Near its inner end, an aeroplane's flap needs a rib that joins its two thin skins to the tube on which it turns.

- Seen from the end, the space inside the skins has a round nose of 32 mm radius about the hinge line. From there two flat faces run together to a tail edge, whose inner radius of 1.2 mm is centred 179 mm behind the hinge line.
- A 10 mm tube runs along the hinge line and is slid through during assembly.
- The skins are notched for a hinge up to 20 mm from the flap's end. The rib stands right beside this notch and closes it off.
- With the flap down 35° at 35 m/s, about 50 N pass from the skins to the tube here.
- The skins are bonded on last, from above and below.
- Rain reaches the notch. Twelve a year, for both wings.

50 N is next to nothing for any sheet, so the choice is about glue area and weight. Birch plywood of 4 mm gives the 1 mm skins an edge to hold on to, costs only a minute of laser time, and turns over for the other wing. The birch is bare, and still needs varnish against the rain in the notch.

The outline keeps 0.1 mm from the skins for glue. It stops 152 mm behind the hinge line, where the space is still about 12 mm high. Carried on to the tail edge, the rib would end in a sliver 2 mm high that breaks off in handling.

The hole on the hinge line is 10.2 mm, so the 10 mm tube slides through freely. It is the only hole. A second one, 26 mm across, would fit in the rib's deep part, but it would save less than 2 g and let rain from the notch into the flap.

The rib alone does not close off the notch: rain would still get into the flap through the last 28 mm between the rib's end and the tail edge. So once the skins are on, a wedge of closed-cell foam is glued in there from the flap's end, against both skins and the rib's end. It is 24 mm long, which takes it past the notch's 20 mm and the rib's 4 mm. Grease round the tube then shuts the 0.1 mm that its hole leaves, and the tube can still be drawn out.

The model, in CadQuery:

```python
"""Flap inner rib."""

import math
import cadquery as cq

BOND = 0.1  # glue line under a skin
RIB_T = 4
ROOT_X = 365
TIP_X = 3400
ROOT_NOSE, ROOT_TAIL = -320, 320
WING = (ROOT_X, TIP_X, ROOT_NOSE, ROOT_TAIL, -140, 220, 0.18)
WING_HINGE_Y = 130
FLAP = (602, 1800)
SURFACE_WALL = 1
EDGE_R = 2.2
TUBE_D = 10
NOTCH = 20
SURFACE_RIB = 0.85  # share of the chord at which the rib ends; a foam plug shuts the gap behind it


def polar(radius, degrees):
    return radius * math.cos(math.radians(degrees)), radius * math.sin(math.radians(degrees))


def half_thickness(t, thick):
    """A four-digit aerofoil at t squared of its chord, as a share of the chord."""
    c = t * t
    return 5 * thick * (0.2969 * t - 0.126 * c - 0.3516 * c**2 + 0.2843 * c**3 - 0.1 * c**4)


def wing_section(x):
    """The nose and tail of the wing at x."""
    x0, x1, nose0, tail0, nose1, tail1, _ = WING
    f = (x - x0) / (x1 - x0)
    return nose0 + (nose1 - nose0) * f, tail0 + (tail1 - tail0) * f


def hinge_radius(x):
    nose, tail = wing_section(x)
    t = math.sqrt((WING_HINGE_Y - nose) / (tail - nose))
    return round((tail - nose) * half_thickness(t, WING[-1]) - 0.6, 1)


def surface_size(x):
    first, last = FLAP
    r0, r1 = hinge_radius(first), hinge_radius(last)
    return r0 + (r1 - r0) * (x - first) / (last - first), wing_section(x)[1] - WING_HINGE_Y - EDGE_R


x = FLAP[0] + NOTCH + RIB_T / 2
radius, chord = surface_size(x + RIB_T / 2)
turn = 90 - math.degrees(math.asin((radius - EDGE_R) / chord))
nose_r = radius - SURFACE_WALL - BOND
nose_x, nose_y = polar(nose_r, turn)
end_x = SURFACE_RIB * chord
end_y = nose_y - (end_x - nose_x) / math.tan(math.radians(turn))

result = (
    cq.Workplane("XY")
    .moveTo(end_x, end_y)
    .lineTo(nose_x, nose_y)
    .threePointArc((-nose_r, 0), (nose_x, -nose_y))
    .lineTo(end_x, -end_y)
    .close()
    .moveTo(0, 0)
    .circle(TUBE_D / 2 + BOND)  # the only hole, as the rib keeps the notch's rain out of the flap
    .extrude(RIB_T / 2, both=True)
)
```
